When a child pushes our toy robot along the floor, its worm drive can hardly turn backwards. The last gear must therefore slip on the axle before any tooth breaks, yet never under the motor, which gives 0.045 N m at the axle at most. Aim for 0.07 to 0.11 N m.

Origin on the axle at the robot boot's middle plane, z along the axle, in mm. The axle is round, 3.5 mm, between z −6.45 and 6.45. At z −6.45 a PA6 disc is fixed to it, with eight ramps of 30° between radii 4.7 and 6.2. A spring, 5.6 inside and 7 outside, pushes the gear toward the disc with 13 to 15 N. It bears on the gear at z −2.05 and on a flange at z 6.45.

The driving pinion has 15 teeth, module 0.5, is 11.25 away, and spans z −6.9 to −1.25. The ratio is 2 to 1, at 146 rpm on the axle, greased. We need 200,000 a year.

Slipping and driving are combined in one acetal moulding, which runs well on the steel axle and against the PA6 disc.

The ratio sets 30 teeth of module 0.5. They are 3.75 mm wide, from z −5.8 to −2.05. When the gear climbs the ramps it moves about 0.55 mm toward the spring, and its teeth still lie wholly within the pinion.

Eight ramps on the lower face match the disc's. Without friction, 15 N at a mean radius of 5.45 mm on a 30° slope gives 15 × 5.45 × tan 30° = 47 N mm. That alone would barely exceed the motor's peak. Greased friction on ramps and bore should raise it to 0.07 to 0.11 N m, which has to be tested.

The bore is 3.66 mm, so the gear turns and slides freely. A 5.4 mm hub, 4 mm long, steadies it on the axle and centres the spring, which bears on the shoulder round it. A ring groove between shoulder and teeth leaves a 1.5 mm web, so the gear cools evenly and stays round.

The part in build123d (millimetres):

```python
"""Axle gear."""

import math
from functools import cache
from build123d import *

DRAFT = 1.0
PIN_DRAFT = 0.8
TOP = Plane.XY
LEAD_IN = 0.4  # chamfer of spigots, shaft ends and the holes that take them
MODULE = 0.5
BACKLASH = 0.1
AXLE_GEAR = 30
JOURNAL = 3.5
RAMPS, RAMP_ANGLE, RAMP_RADII = 8, 30, (4.7, 6.2)
AXLE_STEP = 6.45
AXLE_GEAR_FACES = (-5.8, -2.05)


def spot(plane, u, v, h=0.0):
    return plane.from_local_coords((u, v, h))


def contour(points, place):
    """The wire of a polygon (u, v, corner radius); place turns u and v into a point."""
    corners = []
    for a, p, b in zip([points[-1], *points], points, [*points[1:], points[0]]):
        c = Vector(p[0], p[1])
        if len(p) < 3 or not p[2]:
            corners.append([c])
            continue
        e, f = Vector(a[0], a[1]) - c, Vector(b[0], b[1]) - c
        half = math.radians(e.get_angle(f)) / 2
        cut = min(p[2] / math.tan(half), 0.48 * e.length, 0.48 * f.length)
        radius = cut * math.tan(half)
        e, f = e.normalized(), f.normalized()
        corners.append([c + e * cut, c + (e + f).normalized() * (radius / math.sin(half) - radius), c + f * cut])
    corners = [[place(p.X, p.Y) for p in corner] for corner in corners]
    edges = []
    for corner, following in zip(corners, [*corners[1:], corners[0]]):
        edges += [Edge.make_three_point_arc(*corner)] if len(corner) > 1 else []
        edges.append(Edge.make_line(corner[-1], following[0]))
    return Wire(edges)


def peg(plane, at, h0, h1, d, draft=DRAFT):
    """A round pin of diameter d at height h0, which narrows by the draft toward h1."""
    base = Plane(spot(plane, *at, h0), plane.x_dir.rotate(Axis((0, 0, 0), plane.z_dir), 37), plane.z_dir * math.copysign(1, h1 - h0))
    if not draft:
        return Solid.make_cylinder(d / 2, abs(h1 - h0), base)
    return Solid.make_cone(d / 2, d / 2 - abs(h1 - h0) * math.tan(math.radians(draft)), abs(h1 - h0), base)


def turned(profile, origin=(0, 0, 0), axis=(0, 0, 1), start=(1, 0, 0), angle=360):
    """A profile (radius, height, corner radius) revolved about an axis; it begins toward start."""
    origin, axis, start = Vector(origin), Vector(axis).normalized(), Vector(start).normalized()
    return Solid.revolve(Face(contour(profile, lambda r, h: origin + start * r + axis * h)), angle, Axis(origin, axis))


def polar(r, angle):
    return r * math.cos(math.radians(angle)), r * math.sin(math.radians(angle))


def lead_in(plane, at, mouth, way, d):
    """The chamfer of a hole that runs from its mouth that way along the normal."""
    return peg(plane, at, mouth, mouth + way * (LEAD_IN + 0.2), d + 2 * LEAD_IN, 45)


def teeth(count, z0, z1, shift=0.0):
    """An involute spur gear about z, with a tooth on +x."""
    pitch, angle = count * MODULE / 2, math.radians(20)
    base, tip, root = pitch * math.cos(angle), pitch + (1 + shift) * MODULE, pitch - (1.25 - shift) * MODULE
    involute = lambda a: math.tan(a) - a
    half = lambda r: math.degrees((math.pi * MODULE / 2 + 2 * shift * MODULE * math.tan(angle) - BACKLASH / 2) / (2 * pitch) + involute(angle) - involute(math.acos(min(base / r, 1))))
    if shift > 0:
        tip -= 0.1 * MODULE
    radii = [root, (max(root, base) + 2 * pitch) / 3 if count < 20 else pitch, tip]
    point = lambda r, a: Vector(*polar(r, a), z0)
    edges = []
    for k in range(count):
        a, following = 360 * k / count, 360 * (k + 1) / count
        edges += [Edge.make_three_point_arc(*(point(r, a - half(r)) for r in radii)), Edge.make_line(point(tip, a - half(tip)), point(tip, a + half(tip))),
                  Edge.make_three_point_arc(*(point(r, a + half(r)) for r in radii[::-1])), Edge.make_line(point(root, a + half(root)), point(root, following - half(root)))]
    return Solid.extrude(Face(Wire(edges)), (0, 0, z1 - z0))


def dogs(z0, z1):
    """The ramps of a slip clutch, from their roots at z0 to their crests at z1."""
    inner, outer = RAMP_RADII
    middle, run = 90 / RAMPS + 0.1, math.degrees(abs(z1 - z0) / math.tan(math.radians(RAMP_ANGLE)) / (inner + outer))
    ramp = lambda z, a, r: contour([polar(inner, -a), polar(r, -a), (r, 0), polar(r, a), polar(inner, a)], lambda u, v: Vector(u, v, z))
    return [Solid.make_loft([ramp(z0, middle + run, outer + 0.1), ramp(z1, middle - run, outer - 0.1)], ruled=True).rotate(Axis.Z, 360 * k / RAMPS) for k in range(RAMPS)]


@cache
def make_axle_gear():
    """It can turn on the axle, and its spring presses it onto the ramps of the PA6 disc with 13 to 15 N. Greased, they should slip at 0.07 to 0.11 N m, which has to be tested: above what the motor gives, and before a child who pushes the robot along strips a tooth."""
    low, high = AXLE_GEAR_FACES
    with BuildPart() as part:
        add(teeth(AXLE_GEAR, low, high))
        add(turned([(3.7, high), (3.8, low + 1.5), (5.6, low + 1.5), (5.7, high)]), mode=Mode.SUBTRACT)
        add(peg(TOP, (0, 0), high, high + 4, 5.4, PIN_DRAFT))
        add(dogs(low, 0.05 - AXLE_STEP))
        Hole(JOURNAL / 2 + 0.08)
        add(lead_in(TOP, (0, 0), low, 1, JOURNAL), mode=Mode.SUBTRACT)
    return part.part


result = make_axle_gear()
```
